On each of a robot's wrists a side plate carries one end of the tilting wrist body. Take the pitch drive's axis as the origin, with z up and y to the rear. The forearm's flat face has eight M2 threads on a 61 mm circle, every 40 degrees, with the ninth place, at the top, left free. The drive's crank sweeps a 25.5 mm radius in the plate's own plane. The wrist body turns ±60 degrees about a point 74 mm below the origin, in a plastic bush 17 mm across. A boss on it, 11.5 mm across, passes through the plate 20 mm behind that point. A link outside pulls the wrist up or down, so that the bush carries up to 2 kN. A thin cover is screwed on at three places. The link passes 3.3 mm from the forearm's flat face, so the plate may be 3 mm thick; it may reach 30 mm below the bush. 200 a year.

The plate shares its plane with a turning crank and a swinging boss, so it is mostly openings, and what is left must be strong. I mill it from 7075-T6, 3 mm thick, and anodise it.

A 52 mm window clears the crank by 0.5 mm. The bush is pressed into a 17 mm hole 74 mm below. Round that hole runs a curved slot, 12.5 mm wide on a 20 mm radius and 62 degrees each way, which gives the boss 0.5 mm at each side.

Only 1.75 mm of metal remains behind the slot, so I don't count on it. The load goes up through the neck in front, about 22 mm wide and 8 mm off the bush's centre. Pull gives 2,000 / 66 = 30 MPa and bending 16,000 / 242 = 66, so 96 MPa together.

Eight countersunk M2 screws share the 2 kN at 250 N each, and their flush heads leave the outside free. Three M2 threads take the cover.

The model, in CadQuery:

```python
"""Wrist link cheek."""

import math
import cadquery as cq

WRIST_DRIVE_Z = 932
WRIST_Z = 858
CLEAR = {2: 2.4, 2.2: 2.6, 2.5: 2.9, 2.9: 3.4, 3: 3.4, 4: 4.5, 5: 5.5, 6: 6.6, 8: 9}
SINK = 2.25  # a countersink's mouth, in screw diameters
WRIST_DRUM_D = 66
CHEEK_T = 3
CHEEK_R = (19, 28)
CHEEK_CIRCLE = 61
CHEEK_WINDOW = 52
WRIST_CRANK_R = 20
TRUNNION_SEAT = 17
PIN_BOSS_D = 11.5


def polar(r, angle):
    a = math.radians(angle)
    return r * math.cos(a), r * math.sin(a)


def circle_of(d, count, start=0):
    return [polar(d / 2, start + k * 360 / count) for k in range(count)]


WRIST_DROP = WRIST_DRIVE_Z - WRIST_Z
CHEEK_SPOTS = circle_of(CHEEK_CIRCLE, 9, 90)[1:]  # the cover's pair of screws stands in the gap at the top
WRIST_COVER_SPOTS = [*circle_of(WRIST_DRUM_D - 7, 9, 70)[:2], (-13, -WRIST_DROP + 22)]


def cheek_outline():
    """The corners as (x, y, corner radius)."""
    r, back, front, low = WRIST_DRUM_D / 2 + 1, CHEEK_R[1], -CHEEK_R[0], -WRIST_DROP
    foot = low - back + 1
    return [
        (back, foot, 24),
        (back, low + 32, 40),
        (r, -14, 40),
        (r, r, r - 0.5),
        (-r, r, r - 0.5),
        (-r, -17, 30),
        (front, low + 34, 20),
        (front, foot, 20),
    ]


def crank_slot():
    """An arc-shaped slot about the wrist axis, with round ends."""
    half, end = (PIN_BOSS_D + 1) / 2, 62
    inside, outside = WRIST_CRANK_R - half, WRIST_CRANK_R + half
    x, y = polar(WRIST_CRANK_R, end)
    dx, dy = polar(half, end + 90)
    return (
        cq.Workplane("XY", origin=(0, -WRIST_DROP, 0))
        .moveTo(*polar(outside, -end))
        .threePointArc((outside, 0), polar(outside, end))
        .threePointArc((x + dx, y + dy), polar(inside, end))
        .threePointArc((inside, 0), polar(inside, -end))
        .threePointArc((x + dx, -y - dy), polar(outside, -end))
        .close()
        .extrude(-CHEEK_T)
    )


def make_wrist_cheek():
    """The pitch drive's axis is the origin; here x points to the rear, y up and z outward. Its outer face is z = 0."""
    corners = cheek_outline()
    cheek = cq.Workplane("XY").polyline([(x, y) for x, y, _ in corners]).close().extrude(-CHEEK_T)
    for x, y, r in corners:
        cheek = cheek.edges(cq.selectors.NearestToPointSelector((x, y, -CHEEK_T / 2))).fillet(r)
    return (
        cheek.pushPoints([(0, 0)])
        .hole(CHEEK_WINDOW)
        .pushPoints([(0, -WRIST_DROP)])
        .hole(TRUNNION_SEAT)
        .cut(crank_slot())  # for the boss on the wrist body
        .pushPoints(CHEEK_SPOTS)
        .cskHole(CLEAR[2], SINK * 2, 90)
        .pushPoints(WRIST_COVER_SPOTS)
        .hole(2)
    )


result = make_wrist_cheek()
```
